A 2.2 kW induction motor is built into a milling spindle. Its stator core carries the winding and guides the field round a rotor on the same axis.

1. Supply: three phases, four poles, 800 Hz, 7.6 A.
2. Winding: 56 turns a phase, each of 0.70 mm² copper, wound in place. Copper may fill at most half of a slot.
3. Rotor: 35.6 mm across and 70 mm long, turning at up to 24,000 rpm. Keep the air gap near 0.2 mm.
4. Jacket: a water-cooled stainless sleeve of 58.00 mm bore surrounds the core. It must take the heat out and hold against 0.88 N m.
5. The winding may reach 110 °C.
6. We build 1,500 motors a year, with one core each.

At 800 Hz, eddy currents would heat thick iron, so the core is a stack of insulated 0.2 mm sheets. A 70 mm stack takes 350 of them, over half a million a year, which suits stamping.

Twenty-four slots give each phase two per pole. A phase then has eight slots with 14 conductors in each: 14 × 0.70 = 9.8 mm² of copper in about 22.6 mm², a fill of 0.43. The 1.4 mm mouths pass 0.94 mm wire.

The slots widen outward from 2.8 to 4.4 mm, which keeps the teeth close to 2.1 mm wide. Six teeth feed one pole. With a sine-shaped field they carry as much as 6 × 2.1 × 2/π = 8 mm of fully loaded iron, and half goes each way round. The 4 mm behind the slots matches that.

The 36 mm bore leaves the 0.2 mm gap. The 58.04 mm outside takes the jacket as a tight shrink fit, for heat.

The model, in CadQuery:

```python
"""Stator core."""

import cadquery as cq

STATOR_FIT = 0.04
CORE_L = 70
STATOR_D = 58
STATOR_BORE = 36
SLOTS, SLOT_R, SLOT_W, SLOT_MOUTH = 24, (18.6, 25), (2.8, 4.4), 1.4


def stator_slot():
    (inner, outer), (narrow, wide) = SLOT_R, SLOT_W
    mouth = cq.Workplane("XY").moveTo(STATOR_BORE / 2, 0).rect(4, SLOT_MOUTH).extrude(CORE_L)
    return (
        cq.Workplane("XY")
        .polyline([(inner, -narrow / 2), (outer, -wide / 2), (outer, wide / 2), (inner, narrow / 2)])
        .close()
        .extrude(CORE_L)
        .edges("|Z and >X")
        .fillet(1)
        .union(mouth)
    )


result = (
    cq.Workplane("XY")
    .circle((STATOR_D + STATOR_FIT) / 2)
    .circle(STATOR_BORE / 2)
    .extrude(CORE_L)
    .polarArray(0, 0, 360, SLOTS)
    .eachpoint(stator_slot().val(), combine="cut")
)
```
